Above the two blades of a folding propeller, something must hold the upper ends of their 5 mm shoulder screws, which stand 22 mm either side of the rotor's axis and have 9 mm heads. It rests on a central post 9 mm high, 27 mm long and 8 mm wide, and is held there by two M3 screws 9.5 mm from the axis, on a line square to the blade screws; the blades' eyes, 20 mm across, fill the same 9 mm with their washers, and tightening the blade screws must take up their last play. Each blade pulls 1.03 kN at 5,500 rpm, half of it up here, and with one per rotor we need 1,200 a year.

This is a flat tie between two blade screws, so sheet is the natural form: 2.5 mm of 6061-T6, cut by laser. Half a blade's pull is 515 N. On a 5 mm hole that is 515 / (5 x 2.5) = 41 MPa, and across the 15 mm of metal beside the hole 14 MPa, both low for this alloy.

The thin plate is also meant to give a little. It is fixed only at the post, so each blade screw can draw its end down until the eye lies without play between its washers.

The ends are 20 mm wide and round, to cover the eyes. In the middle a 29 mm disc leaves 3.3 mm of metal outside each M3 hole, and 6.5 mm radii blend it into the bar. The blade holes fix where the blades stand, so they are reamed in a jig after cutting; the 3.4 mm screw holes stay as cut.

CAD program (build123d, mm):

```python
"""Prop cover."""

from math import cos, radians, sin
from build123d import *

M3_CLEAR = 3.4
PROP_PCD, BLADE_PIVOT = 19, 22
BAR_W = 20
SADDLE_D = 29
SADDLE_BLEND = 6.5
COVER_T = 2.5
BLADE_PIN_D = 5


def polar(r, angle, side=0):
    """The point r out along a ray, and side to the left of it."""
    a = radians(angle)
    return r * cos(a) - side * sin(a), r * sin(a) + side * cos(a)


def circle_of(d, count, start=0):
    return [polar(d / 2, start + k * 360 / count) for k in range(count)]


PROP_SCREWS = circle_of(PROP_PCD, 2)
BLADE_PIVOTS = [(0, BLADE_PIVOT), (0, -BLADE_PIVOT)]


def prop_bar():
    with BuildSketch() as s:
        SlotCenterToCenter(2 * BLADE_PIVOT, BAR_W, rotation=90)
        Circle(SADDLE_D / 2)
        fillet([v for v in s.vertices() if abs(abs(v.X) - BAR_W / 2) < 0.01 and abs(v.Y) < BAR_W], SADDLE_BLEND)
    return s.sketch


bore = BLADE_PIN_D

with BuildPart() as p:
    extrude(prop_bar(), COVER_T)
    with BuildSketch():
        with Locations(*BLADE_PIVOTS):
            Circle(bore / 2)
        with Locations(*PROP_SCREWS):
            Circle(M3_CLEAR / 2)
    extrude(amount=COVER_T, mode=Mode.SUBTRACT)

result = p.part
```
